- One sheet of one tooth in a twelve-tooth motor stator. The teeth are wound singly and then closed into a ring, 30° apart.
- Stack per tooth: 34 mm long. It must reach the winding machine in one piece.
- Outside: a 34.95 mm frame bore, shrunk on with 0.05 mm interference.
- Inside: a 19 mm rotor with eight poles, 0.3 mm air gap, up to 4500 rpm (300 Hz).
- Each tooth carries 82 turns of 0.25 mm wire over 0.125 mm film.
- End caps sit on both ends of the stack. Each has a 0.8 mm peg, 1.4 mm long, on the tooth's centre line 15.6 mm from the axis, and 1.1 mm recesses, 0.35 mm deep, at 11.4 and 13.8 mm.
- 40.8 million sheets a year.

At 40.8 million a year only a progressive die makes sense. I use 0.5 mm M400-50A, coated with bonding varnish, 68 sheets to a stack.

- Outside diameter 35 mm, bore 19.6 mm: these follow from the frame and the air gap.
- The tooth is 2.6 mm wide. Its flux splits both ways in the yoke, which is about 1.8 mm thick at the seams and 1.45 mm over the peg's hole, more than half a tooth. The tight spot is beside that hole: 1.0 mm of iron on each side, between it and the tooth's root, against 1.3 mm for half a tooth. The flux is about 30% denser there than in the tooth. If that costs too much torque, only the three sheets at each end that the peg reaches should keep the hole.
- That leaves about 9.8 mm² beside each tooth for film and wire.
- Two 1 mm dimples, pushed up 0.25 mm, lock each sheet into the next. On the last sheet they would stand out 0.25 mm and lock into the neighbouring stack in the die. So that sheet, one in 68, has two 1 mm holes right through in place of its dimples, from punches that the die switches in. They cost the tooth at most 0.6% of its iron. The program builds this sheet as `last_sheet`, beside the common one.
- With those holes, the recesses of both caps stay empty, and a round peg alone lets a cap turn. So I ask the caps' designer for 0.9 mm pips, 0.2 mm high, in place of the recesses on both caps: these drop into the sheets' 1 mm openings, which are 0.25 mm deep at either end of the stack.
- A 0.3 mm radius tongue on one side of the yoke fits a 0.32 mm groove on the next tooth, so the ring lines up as it closes.
- A 0.9 mm hole takes the cap's peg. Every sheet has it, so one blank serves the whole stack but for the last sheet, with its two through-holes.

The part in FreeCAD (millimetres):

```python
"""Lamination. Two half-sheared dimples lock each sheet to the next in the die, so that a segment leaves the press as one stack. The last sheet of each stack has through-holes in their place."""

import FreeCAD as App
import Part
from FreeCAD import Vector
from math import cos, radians, sin, sqrt, tan

TEETH = 12
SHEET = 0.5
STATOR_D, STATOR_ID, TOOTH_W, YOKE_X, SHOE_X, SHOE_TIP = 35, 19.6, 2.6, 15.2, 10.7, (10.2, 2.05)
TONGUE_R = 0.3
TONGUE_AT = 16.5
ROOT_R = 0.3
PEG_X = 15.6
PEG_D = 0.9
INTERLOCKS, INTERLOCK_D, INTERLOCK_H = (11.4, 13.8), 1, 0.25


def polar(radius, angle):
    return Vector(radius * cos(radians(angle)), radius * sin(radians(angle)), 0)


def rounded(corners):
    """The edges of an open line through (x, y, radius) corners."""
    points = [Vector(x, y, 0) for x, y, radius in corners]
    edges = []
    start = points[0]
    for i in range(1, len(points) - 1):
        corner, radius = points[i], corners[i][2]
        if not radius:
            edges.append(Part.LineSegment(start, corner).toShape())
            start = corner
            continue
        back = (points[i - 1] - corner).normalize()
        ahead = (points[i + 1] - corner).normalize()
        half_angle = back.getAngle(ahead) / 2
        setback = radius / tan(half_angle)
        arc_start, arc_end = corner + back * setback, corner + ahead * setback
        arc_mid = corner + (back + ahead).normalize() * (radius / sin(half_angle) - radius)
        edges.append(Part.LineSegment(start, arc_start).toShape())
        edges.append(Part.Arc(arc_start, arc_mid, arc_end).toShape())
        start = arc_end
    edges.append(Part.LineSegment(start, points[-1]).toShape())
    return edges


def flank(side, seam_r):
    """One side of the T from bore to rim, with an arc of seam_r towards +y in its seam."""
    seam, half, (tip_x, tip_y) = 180 / TEETH, TOOTH_W / 2, SHOE_TIP
    angle = side * seam
    arc_start, arc_end = polar(TONGUE_AT - seam_r, angle), polar(TONGUE_AT + seam_r, angle)
    arc_mid = polar(TONGUE_AT, angle) + polar(seam_r, angle + 90)
    corners = [(sqrt((STATOR_ID / 2) ** 2 - tip_y ** 2), tip_y, 0), (tip_x, tip_y, TONGUE_R),
               (SHOE_X, half, ROOT_R), (YOKE_X, half, ROOT_R),
               (YOKE_X, YOKE_X * tan(radians(seam)), 0), (arc_start.x, side * arc_start.y, 0)]
    return rounded([(x, side * y, r) for x, y, r in corners]) + [
        Part.Arc(arc_start, arc_mid, arc_end).toShape(),
        Part.LineSegment(arc_end, polar(STATOR_D / 2, angle)).toShape(),
    ]


def lamination_face():
    """One T: the tooth lies along x, with a tongue on one side of its yoke and a groove on the other."""
    seam, tip_y = 180 / TEETH, SHOE_TIP[1]
    bore_x = sqrt((STATOR_ID / 2) ** 2 - tip_y ** 2)
    rim = Part.Arc(polar(STATOR_D / 2, -seam), Vector(STATOR_D / 2, 0, 0), polar(STATOR_D / 2, seam))
    bore = Part.Arc(Vector(bore_x, tip_y, 0), Vector(STATOR_ID / 2, 0, 0), Vector(bore_x, -tip_y, 0))
    edges = flank(-1, TONGUE_R + 0.02) + [rim.toShape()] + flank(1, TONGUE_R)[::-1] + [bore.toShape()]
    return Part.Face(Part.Wire(edges))


lamination = lamination_face().extrude(Vector(0, 0, SHEET))
lamination = lamination.cut(Part.makeCylinder(PEG_D / 2, SHEET + 2, Vector(PEG_X, 0, -1)))
for x in INTERLOCKS:
    lamination = lamination.fuse(Part.makeCylinder(INTERLOCK_D / 2, INTERLOCK_H, Vector(x, 0, SHEET)))
for x in INTERLOCKS:
    lamination = lamination.cut(Part.makeCylinder(INTERLOCK_D / 2, INTERLOCK_H, Vector(x, 0, 0)))

result = lamination.removeSplitter()  # the common sheet, 67 of the 68
Part.show(result)
```
